A drone's camera tilts through 90° between the two arms of a yoke. The servo sits inside the camera, and this part locks its output shaft to the left arm, so the camera turns round it. It is also the camera's left bearing.

All distances run outward along the tilt axis from the camera's middle, in mm:
- Servo case ends at 9.4. Its shaft, 3.4 across with two flats 2.8 apart, ends at 12.2 and takes a 1.7 x 5 thread-forming screw.
- Camera wall from 11.0 to 12.2, with a 6.2 bore.
- Yoke arm from 12.6 to 14.0, with a 6.26 square hole; outside it is a round recess 18 across.
- Two pins of a cover end at 15.2, 4.4 from the axis.
- Torque: 15 mN m at most.
- Goes in from outside; 60,000 a year.

It must turn freely in the camera's wall and not at all in the yoke, so it has a round journal and then a square. I mould it in acetal, which runs on the plastic wall without oil.

The journal is 6.0 mm across, with 0.2 mm of play, and chamfered to find its bore. The square is 6.2 mm. Plain, it would have 0.06 mm of play in its hole, so the horn could rock about 0.7° either way, and the camera with it. So each side of the square has two crush ribs 0.1 mm high, 2 mm to either side of its middle; they make it 6.4 mm across at the flange and take up the play. Toward the journal they run out, so the square finds its hole before they bite. A 10 mm flange, 1 mm thick, rests on the yoke's arm. The cover's pins end 0.2 mm outside it, so the horn cannot back out.

Inside, a socket with two flats takes the servo's shaft. At 15 mN m the flats press with about 12 N, a mean of 5 MPa, which acetal bears easily. A 1 mm web beyond the shaft's end takes the screw, whose head sinks into a 3.6 mm counterbore. The outside only widens toward the flange, so a two-part tool is enough.

CAD program (FreeCAD, mm):

```python
"""Servo horn. z runs outward along the tilt axis, from the camera's middle."""

import math
import FreeCAD as App
import Part
from FreeCAD import Vector

RIB = 1.0
CLEAR = 2.0
HEAD_ROOM = 3.6
SERVO, SPLINE_D, SPLINE_FLATS, SPLINE_END = (-4.2, 9.4, -3.1, 10.3, 3.1), 3.4, 2.8, 12.2  # the servo's case in the camera's axes, whose x is z here: x, x, y, y, half z
JOURNAL_D = 6
FLANGE_D = 10
HORN_KEY = 6.2
HORN_CRUSH = 0.1  # height of the square's crush ribs at the flange
DRUM_IN = 12.6
DRUM_FLOOR = 14


def tan(angle):
    return math.tan(math.radians(angle))


def around(centre, width, height, z):
    """A rectangular wire at height z."""
    x, y = centre
    u, v = width / 2, height / 2
    points = [Vector(x - u, y - v, z), Vector(x + u, y - v, z), Vector(x + u, y + v, z), Vector(x - u, y + v, z)]
    return Part.makePolygon(points + points[:1])


def crush_bar(y, height, draft):
    """A bar that hangs from the flange and narrows by its draft."""
    width, thickness = HORN_KEY + 2 * HORN_CRUSH, 0.4
    shrink = height * tan(draft)
    top = around((0, y), width, thickness, DRUM_FLOOR)
    end = around((0, y), width - 2 * shrink, thickness - 2 * shrink, DRUM_FLOOR - height)
    return Part.makeLoft([end, top], True, True)


def turned(points):
    """A (radius, height) outline, revolved about z."""
    outline = [Vector(r, 0, z) for r, z in points]
    face = Part.Face(Part.makePolygon(outline + outline[:1]))
    return face.revolve(Vector(0, 0, 0), Vector(0, 0, 1), 360)


def spline_shaft(z, length):
    shaft = Part.makeCylinder(SPLINE_D / 2, length, Vector(0, 0, z))
    return shaft.common(Part.makeBox(5, SPLINE_FLATS, length, Vector(-2.5, -SPLINE_FLATS / 2, z)))


start = SERVO[1] + 0.4
journal = turned([(0, start), (JOURNAL_D / 2 - 0.3, start), (JOURNAL_D / 2, start + 0.3), (JOURNAL_D / 2, DRUM_IN), (0, DRUM_IN)])

key = Part.makeBox(HORN_KEY, HORN_KEY, DRUM_FLOOR - DRUM_IN, Vector(-HORN_KEY / 2, -HORN_KEY / 2, DRUM_IN))
key = key.makeFillet(0.6, [e for e in key.Edges if e.BoundBox.ZLength > 1])

# Each bar makes a crush rib on two opposite sides; the ribs run out toward the journal
bars = [crush_bar(y, 1.3, 5).rotated(Vector(0, 0, 0), Vector(0, 0, 1), angle) for y in (2, -2) for angle in (0, 90)]

flange = Part.makeCylinder(FLANGE_D / 2, RIB, Vector(0, 0, DRUM_FLOOR))

horn = key.multiFuse(bars).fuse(journal).fuse(flange).removeSplitter()
horn = horn.cut(spline_shaft(start, SPLINE_END - start))
horn = horn.cut(Part.makeCylinder(HEAD_ROOM / 2, 3, Vector(0, 0, SPLINE_END + RIB)))
horn = horn.cut(Part.makeCylinder(CLEAR / 2, 5, Vector(0, 0, start)))

result = horn.removeSplitter()
Part.show(result)
```
